We need the removable floor of a small camera drone: 60,000 a year. It closes the belly, carries two modules and lets their heat out.

Coordinates are the aircraft's: x from the centre line, y aft, z up from the ground.

- Hull opening: half width 14.6 at y -2 to 15.2 at y 57. Belly face at z 3.5. Below z 28, the gimbal and the leads behind its motor end at y -4.
- The hull offers two ledges (tops z 12.6, inner faces x ±14.5, y 2 to 5), two downward faces at z 7.5 near (±13.3, 12.6), and a boss at (0, 59.8), face z 6.2, cored for a 1.4 mm screw. The boss's face is the roof of a recess in the belly, 5.3 mm wide, that runs from the opening to y 62.4.
- Video board, 28.6 x 20 mm, 1.5 W: underside z 8.2, holes at x ±12.2, y 25 and 41. Its memory card, at y 34 and z 10, reaches about 1 mm into a slot in the hull's right side, so the card is taken out before the panel comes off or goes on.
- Flow camera, 8.2 mm square, looking down at (0, 8.7), body underside z 5.9, lens 5.2 mm across.
- Flight controller above: its board from z 16, the sockets under it down to about z 13, none of them over the ledges.

Repairers take the panel off with one small screwdriver. Dry use, 0 to 40 °C.

The hull offers one screw boss, at the rear, so the front must hook in. The panel is an ABS moulding with a 1.2 mm floor, 0.15 mm clear of the opening.

Two hooks rise 7.9 mm from the floor to the ledges and catch them by about 0.46 mm. At 1.1 mm thick they strain by 1.5 x 1.1 x 0.46 / 7.9² = 1.2% as they snap, which ABS takes. The ramp under each barb, 45° from level, lets the panel pull off again: it slips where friction stays below tan 45° = 1.0, and ABS on ABS has 0.6 to 0.8. A ramp of 35° would slip only below tan 35° = 0.70, and the panel might jam. The hooks' sides lean 3°, because the mould shuts beside them. At the rear a tab takes the screw, its head sunk. Two short posts meet the hull's faces at z 7.5, so that the floor can't be pushed in.

Four cored posts carry the video board, and a square seat locates the flow camera above a flared window. Under the board, slots 0.85 mm wide and 4.8 mm long alternate between ribs of 0.9 mm, which keeps the floor in one piece. A low boss stands behind the camera's window.

CAD program (CadQuery, mm):

```python
"""Belly panel."""

import math
import cadquery as cq

WALL = 1.2
LEAN = 0.012  # draft of tall faces, mm a mm (0.7 degrees)
SHUT_OFF = 0.055  # lean of a window's edges, where the mould's halves shut on each other (3.1 degrees)
SEAM_GAP = 0.15
PILOT_14, CLEAR_14, HEAD_14, BOSS_14 = 1.1, 1.6, 3.0, 3.2  # for 1.4 thread-forming screws
HALF_WIDTH, TAIL_Y, BELLY_Z = 22.3, 91, 3.5
AHEAD = -62  # in front of the nose
CORE_PLAN = [(HALF_WIDTH, AHEAD), (HALF_WIDTH, 72, 60), (21.3, TAIL_Y, 8)]
BILGE_PLAN = [(20.4, AHEAD), (20.4, 72, 60), (19.6, 90.3, 7)]
BELLY_PLAN = [(14.5, AHEAD), (14.5, 72, 60), (14, 88.8, 4)]
BILGE_Z, FLANK_Z = 5.6, 9
SCOOP_FOOT, SCOOP_SLOPE, SCOOP_RADIUS = (16.6, 4.4), 0.145, 3.2
SCOOP_KNEES = [(-45, 37.4), (49, 24.2)]  # (y, z) where its wall turns outward
SCOOP_RUNOUT, SCOOP_RAKE = 7, 10
PANEL_FRONT, PANEL_REAR, PANEL_SCREW_Y = -2.4, 57, 59.8
BAY_PLAN = [(17.6, -47.5, 3), (17.6, -18, 10), (14.5, -8, 10), (15.2, PANEL_REAR, 2)]
LEDGE_Z = 7.5
VENT_PITCH, VENT_WIDTH, VENT_LENGTH, VENT_ROW = 1.75, 0.85, 4.8, 4.9
VENT_FRONT, VENT_HALF_WIDTHS, VENT_BORDER = 1.8, (9.3, 12.3), 0.7
FLOW_Y, BUMPER_Y, BUMPER_SIZE, BUMPER_Z, BUMPER_STEP = 8.7, 16.6, (16.4, 5.8), 1.3, 0.5
PANEL_BEVEL, PANEL_RIB_X = 0.6, 10.5
HOOK_X, HOOK_Y, HOOK_Z, HOOK_BARB, HOOK_WIDTH = 14.35, 3.5, 12.6, 0.5, 3.4
MAIN_SCREWS = [(13.3, 12.6), (13.3, 46)]
VIDEO_Y = 33
VIDEO_Z = 8.2
VIDEO_SCREWS = (12.2, 8)


def whole(half):
    """A symmetric outline from its +x half, front to rear."""
    return [*half, *((-p[0], *p[1:]) for p in reversed(half))]


def oblong(width, length, radius=0.0, x=0.0, y=0.0):
    return [(x + a * width / 2, y + b * length / 2, radius) for a, b in ((1, -1), (1, 1), (-1, 1), (-1, -1))]


def height_on(line, at):
    """The height of a line of (place, height) points."""
    a, b = next((a, b) for a, b in zip(line, line[1:]) if a[0] <= at <= b[0])
    return a[1] + (b[1] - a[1]) * (at - a[0]) / (b[0] - a[0])


def outline(corners, z=0.0, inset=0.0, plane="XY"):
    """A polygon of (x, y, radius) corners at height z, moved inward by inset."""
    points = [cq.Vector(c[0], c[1], 0) for c in corners]
    hand = math.copysign(1, sum(a.cross(b).z for a, b in zip(points, points[1:] + points[:1])))
    path = cq.Workplane(plane).workplane(offset=z)
    here = None
    for k, corner in enumerate(corners):
        come = (points[k] - points[k - 1]).normalized()
        go = (points[(k + 1) % len(points)] - points[k]).normalized()
        turn = math.atan2(come.cross(go).z, come.dot(go))
        left = cq.Vector(-come.y - go.y, come.x + go.x, 0).normalized()
        point = points[k] + left * (hand * inset / math.cos(turn / 2))
        rounded = len(corner) > 2 and corner[2] > 0
        start = end = point
        if rounded:
            way = math.copysign(1, turn)
            radius = max(corner[2] - inset * hand * way, 0.15)
            reach = radius * abs(math.tan(turn / 2))
            start, end = point - come * reach, point + go * reach
            middle = point + left * (way * radius * (1 / math.cos(turn / 2) - 1))
        if here is None:
            path = path.moveTo(start.x, start.y)
        elif (start - here).Length > 1e-4:
            path = path.lineTo(start.x, start.y)
        if rounded:
            path = path.threePointArc((middle.x, middle.y), (end.x, end.y))
        here = end
    return path.close()


def ruled(*outlines):
    return cq.Workplane(obj=cq.Solid.makeLoft([o.val() for o in outlines], True))


def tapered(corners, z0, z1, inset=0.0, lean=LEAN):
    """The outline at z0, drawn to z1; it narrows on the way, or widens with a negative lean."""
    return ruled(outline(corners, z0, inset), outline(corners, z1, inset + lean * abs(z1 - z0)))


def cone(x, y, z0, z1, d0, d1):
    return cq.Solid.makeCone(d0 / 2, d1 / 2, abs(z1 - z0), cq.Vector(x, y, z0), cq.Vector(0, 0, z1 - z0))


def peg(x, y, z0, z1, d, lean=LEAN):
    """A boss or a core pin that is d across at z0 and widens toward z1; with a negative lean it narrows."""
    return cone(x, y, z0, z1, d, d + 2 * lean * abs(z1 - z0))


def scoop(wall=0.0):
    """What the left side leaves free for the folded rear blades."""
    (y0, z0), (y1, z1) = SCOOP_KNEES
    rake = math.tan(math.radians(SCOOP_RAKE))
    sections = []
    for y, knee, out in ((y0, z0, 0), (y1 + 0.5 * wall, z1, 0), (y1 + 0.5 * wall + SCOOP_RUNOUT, z1, 9)):
        x = SCOOP_FOOT[0] + SCOOP_SLOPE * (knee - SCOOP_FOOT[1])
        corners = [(8, -4), (45, -4), (45, knee + 9), (x + 8, knee + 9), (x, knee, 1.5), (*SCOOP_FOOT, SCOOP_RADIUS), (8, 2.4)]
        corners = [(c[0] + out, c[1] * math.hypot(1, rake), *c[2:]) for c in corners]
        plane = cq.Plane(origin=(0, y + z1 * rake, 0), xDir=(1, 0, 0), normal=(0, -1, -rake))
        sections.append(outline(corners, 0, -wall, plane))
    return ruled(*sections)


def lower_skin(wall=0.0):
    """The hull's outside: belly and sides."""
    core = ruled(
        outline(whole(BELLY_PLAN), BELLY_Z + wall, 0.2 * wall),
        outline(whole(BILGE_PLAN), BILGE_Z + 0.75 * wall, 0.75 * wall),
        outline(whole(CORE_PLAN), FLANK_Z + 0.3 * wall, wall + 0.25),
    )
    return core.cut(scoop(wall).mirror("YZ", union=True))


def vent_half_width(y):
    return height_on([(VENT_FRONT - 5, VENT_HALF_WIDTHS[0] - 0.5), (PANEL_REAR + 1, VENT_HALF_WIDTHS[1])], y)


def bumper(wall=0.0):
    """The boss behind the flow camera, with the pad on it; or the room in it."""
    plan, step = oblong(*BUMPER_SIZE, BUMPER_SIZE[1] / 2, 0, BUMPER_Y), BUMPER_Z + BUMPER_STEP
    if wall:
        return tapered(plan, BELLY_Z + 0.3 + 1.5 * wall, step + 0.8 * wall, wall * 0.9, 0.15)
    return tapered(plan, BELLY_Z + 0.3, step, 0, 0.1).union(tapered(plan, step, BUMPER_Z, 0.8, 0.15))


def hook_taper(grow=0.0):
    """The left hook's sides: they lean, for the mould shuts beside them."""
    return tapered(oblong(8, HOOK_WIDTH, 0, HOOK_X, HOOK_Y), BELLY_Z - 1, HOOK_Z + 3, -grow, SHUT_OFF)


def under_barb():
    """Leaves a ramp under the barb, 45 degrees from level, so that the panel pulls off in spite of friction."""
    section = [(HOOK_X - 0.14, 0), (HOOK_X, HOOK_Z - 0.1), (HOOK_X + 0.8, HOOK_Z + 0.7), (HOOK_X + 5, HOOK_Z + 0.7), (HOOK_X + 5, 0)]
    return cq.Workplane("XZ").polyline(section).close().extrude(-8).intersect(hook_taper(0.02))


floor = BELLY_Z + WALL
# The opening for the gimbal and the belly panel, less the seam
plan = tapered(whole(BAY_PLAN), 0, HOOK_Z, SEAM_GAP - 0.04, 0.01).intersect(
    outline(oblong(50, 80, 0, 0, PANEL_FRONT + 40)).extrude(LEDGE_Z)
)
panel = (
    lower_skin()
    .intersect(plan)
    .cut(lower_skin(WALL))
    .union(tapered(oblong(5, 8, 2.5, 0, PANEL_SCREW_Y - 1.5), BELLY_Z, BELLY_Z + 2.7))
    .union(bumper())
    .union(tapered(oblong(26, WALL, 0, 0, PANEL_FRONT + WALL / 2), floor - 0.5, floor + 1.6))
    .union(tapered(oblong(1, 2.4, 0, PANEL_RIB_X, PANEL_FRONT + 1.8), floor - 0.5, LEDGE_Z).mirror("YZ", union=True))
)
bevel = [(PANEL_FRONT - 1, BELLY_Z + PANEL_BEVEL + 1), (PANEL_FRONT - 1, BELLY_Z - 1), (PANEL_FRONT + PANEL_BEVEL + 1, BELLY_Z - 1)]
panel = panel.cut(cq.Workplane("YZ").polyline(bevel).close().extrude(20, both=True))

# Grooves within a sunk border, and slots that alternate between them
rim = whole([(vent_half_width(VENT_FRONT), VENT_FRONT, 6), (vent_half_width(PANEL_REAR), PANEL_REAR + 0.5)])
bumper_land = cq.Workplane(origin=(0, BUMPER_Y, 0)).slot2D(BUMPER_SIZE[0] + 1.6, BUMPER_SIZE[1] + 1.6).extrude(6)
lands = (
    bumper_land
    .union(cq.Workplane(origin=(0, FLOW_Y, 0)).circle(10.8 / 2).extrude(6))
    .union(cq.Workplane(origin=(0, PANEL_SCREW_Y - 3.2, 0)).rect(6, 6).extrude(6))
)
field = outline(rim, BELLY_Z - 1).extrude(1.3).cut(lands)
lanes = range(-6, 7)
grooves = (
    cq.Workplane(origin=(0, 30, 0))
    .rarray(VENT_PITCH, 1, len(lanes), 1)
    .rect(VENT_WIDTH, 70)
    .extrude(6)
    .intersect(field)
    .solids()
    .filter(lambda groove: groove.Volume() > 0.3)
)
panel = panel.cut(grooves)
inside = [(x, y + 2 * (y > PANEL_REAR), *r) for x, y, *r in rim]
border = outline(rim, BELLY_Z - 1, -0.05).extrude(1.3).cut(outline(inside, 0, VENT_BORDER).extrude(6))
panel = panel.cut(border.cut(bumper_land))

# The two outer ribs begin with a square end, where the border leaves them half their width
rib = VENT_PITCH - VENT_WIDTH
for x in ((k + 0.5) * VENT_PITCH for k in lanes[-2:]):
    start = height_on([(vent_half_width(y), y) for y in (VENT_FRONT, PANEL_REAR)], x + VENT_BORDER)
    ends = cq.Workplane().pushPoints([(x, start / 2), (-x, start / 2)]).rect(rib + 0.2, start).extrude(6)
    panel = panel.cut(ends.intersect(field))

x, y = VIDEO_SCREWS
video_posts = [(a * x, VIDEO_Y + b * y) for a, b in ((1, 1), (-1, -1), (1, -1), (-1, 1))]
slots = [(k * VENT_PITCH, PANEL_REAR - 4.6 - row * VENT_ROW) for row in range(11) for k in lanes if (k + row) % 2 == 0]
slots = [(x, y) for x, y in slots if abs(x) + 0.5 < vent_half_width(y - VENT_LENGTH / 2)]
open_field = (
    outline(rim)
    .extrude(6)
    .cut(lands)
    .cut(cq.Workplane(origin=(0, FLOW_Y, 0)).rect(11.6, 11.6).extrude(6))
    .cut(cq.Workplane().pushPoints(video_posts).rect(BOSS_14 + 0.4, BOSS_14 + 1).extrude(6))
)


def keeps_width(vent):
    box = vent.BoundingBox()
    return vent.Volume() > max(6, 0.85 * VENT_WIDTH * box.ylen * box.zlen)


vents = (
    cq.Workplane()
    .pushPoints(slots)
    .rect(VENT_WIDTH, VENT_LENGTH)
    .extrude(6)
    .intersect(open_field)
    .solids()
    .filter(keeps_width)
)
panel = panel.cut(vents)

# Seat of the flow camera, posts of the video board, stops and hooks
panel = panel.union(tapered(oblong(10.4, 10.4, 1, 0, FLOW_Y), floor, floor + 2.8))
panel = panel.cut(cq.Workplane(origin=(0, FLOW_Y, floor + 1.2)).rect(8.3, 8.3).extrude(2.8))
for x, y in video_posts:
    panel = (
        panel.union(peg(x, y, VIDEO_Z, floor - 0.3, BOSS_14))
        # A cored hole for a thread-forming screw, with its lead-in
        .cut(peg(x, y, VIDEO_Z, floor - 0.2, PILOT_14 + 0.05, -0.009))
        .cut(cone(x, y, VIDEO_Z, VIDEO_Z - 0.35, PILOT_14 + 0.6, PILOT_14 - 0.1))
    )
stop = tapered(oblong(1.2, 3, 0, 12.8, MAIN_SCREWS[0][1] - 1), LEDGE_Z, floor - 0.3, 0, -LEAN)
barb = 0.15 + HOOK_BARB
section = [(-1.2, floor - 0.2), (barb, floor - 0.2), (barb, HOOK_Z + 0.8), (-0.2, HOOK_Z + 2.3), (-1.05, HOOK_Z + 2.3)]
hook = cq.Workplane("XZ").polyline([(HOOK_X + x, z) for x, z in section]).close().extrude(-8).intersect(hook_taper())
panel = (
    panel.union(stop.mirror("YZ", union=True))
    .union(hook.mirror("YZ", union=True))
    .cut(under_barb().mirror("YZ", union=True))
    .cut(bumper(WALL))
    .cut(peg(0, PANEL_SCREW_Y, BELLY_Z + 1.5, 0, HEAD_14))
    .cut(cone(0, FLOW_Y, BELLY_Z - 0.1, BELLY_Z + 1.4, 9.2, 5.4))
    .cut(cq.Workplane(origin=(0, FLOW_Y, 0)).circle(5.4 / 2).extrude(8))
    .cut(cq.Workplane(origin=(0, PANEL_SCREW_Y, 0)).circle(CLEAR_14 / 2).extrude(8))
)

result = panel
```
